Two vacuum bars hang side by side under a robot's wrist, and this piece joins them to the round stem above. From the stem's axis as datum, the stem's foot is 48 mm across with four M6 threads on a 34 mm circle, at 45° to the bars; the bars run along x, are 130 mm wide, are centred at y = ±80, and have flat tops 6 mm thick that can be tapped. Air fittings on the bars leave x = ±70 free. One bar alone may carry 150 N, and double that when the arm stops; every gram counts against the payload, and the yearly number is 150.

Stem and bars meet on two parallel planes, so a flat plate does the job: 12 mm 6061-T6, laser cut to 130 × 250 mm with 10 mm corners, then drilled. It stays 5 mm inside the room between the fittings.

The worst bending is at the edge of the stem's foot, with one bar loaded: 300 N × (80 − 24) mm / (130 × 12² / 6) = 5.4 MPa. With so little stress, two 60 mm holes can be cut over the bars, which saves 0.18 kg.

Each bar is held by four M6 screws from above, at x = ±50 and y = 50 and 110 to its side. The stem's four M6 screws come from below. Their heads reach over the bars' inner edges at y = ±15, so they are countersunk and the bars still lie flat.

The model, in OpenSCAD:

```openscad
// Gripper bridge.

$fn = 96;

spacer_foot_pcd = 34;
bridge = [130, 250, 12];
bridge_screws = [for (x = [-50, 50], y = [-110, -50, 50, 110]) [x, y]];
bar_y = 80;
bar_hole = 60;
corner = 10;
m = 6;
clear = 6.6;
sunk = 2.24;
eps = 1;

t = bridge[2];

module drilled(places, d) {
    for (p = places)
        translate([p[0], p[1], -eps])
            cylinder(d = d, h = t + 2 * eps);
}

// The screw's head lies in the underside, at z = 0.
module countersunk() {
    sink = (sunk * m - clear) / 2;
    rotate_extrude()
        polygon([
            [0, -eps],
            [sunk * m / 2 + eps, -eps],
            [clear / 2, sink],
            [clear / 2, t + eps],
            [0, t + eps]
        ]);
}

difference() {
    linear_extrude(t)
        offset(r = corner)
            offset(delta = -corner)
                square([bridge[0], bridge[1]], center = true);

    drilled(bridge_screws, clear);

    for (angle = [45 : 90 : 315])
        rotate([0, 0, angle])
            translate([spacer_foot_pcd / 2, 0, 0])
                countersunk();

    drilled([[0, -bar_y], [0, bar_y]], bar_hole);
}
```
